Two round connectors on a servo motor need the same seal under their flanges, against splashed coolant and oil.

All sizes are centred on the connector's axis:
- Connector flange: 38 mm square, with four M3 screws on a 30 mm square. Its tail is 22 mm in diameter and passes through the seal.
- First seat: a flat face with a 24 mm hole.
- Second seat: an open rim, 41 mm square outside and 33 mm inside, with a 6.6 mm boss round each screw.
- The screws are drawn down until the flange stands 0.8 mm above its seat.

Nothing moves once it is fitted. The yearly need is 40,000, two for each motor.

Oil and coolant point to nitrile rubber, and a flat shape can be cut from sheet on a steel-rule die. One pattern has to serve both seats.

The sheet is 1 mm thick, so the 0.8 mm gap squeezes it by 20%. On the open rim the flange overlaps the wall by only 2.5 mm a side. The gasket is therefore 39.6 mm square, 0.8 mm beyond the flange all round, and still covers that land if it is laid slightly off centre.

The middle hole is 24 mm, which clears the tail by 1 mm and matches the hole in the flat seat. The four screw holes are 3.4 mm. On the open rim each one keeps a ring of rubber 1.6 mm wide clamped on its boss, which closes the path along the screw.

CAD program (CadQuery, mm):

```python
"""Socket gasket."""

import cadquery as cq

GASKET_T = 1
SOCKET_W = 38
SOCKET_PITCH = 30
SOCKET_HOLE_D = 24
CLEARANCE = {3: 3.4, 4: 4.5, 5: 5.5}


def corners(across, along):
    return [(i * across / 2, j * along / 2) for i, j in ((1, 1), (-1, 1), (-1, -1), (1, -1))]


SOCKET_SCREWS = corners(SOCKET_PITCH, SOCKET_PITCH)

gasket = (
    cq.Workplane("XY")
    .rect(SOCKET_W + 1.6, SOCKET_W + 1.6)
    .extrude(GASKET_T)
    .edges("|Z")
    .fillet(4)
    .cut(cq.Workplane("XY").circle(SOCKET_HOLE_D / 2).extrude(GASKET_T))
    .cut(cq.Workplane("XY").pushPoints(SOCKET_SCREWS).circle(CLEARANCE[3] / 2).extrude(GASKET_T))
)

result = gasket
```
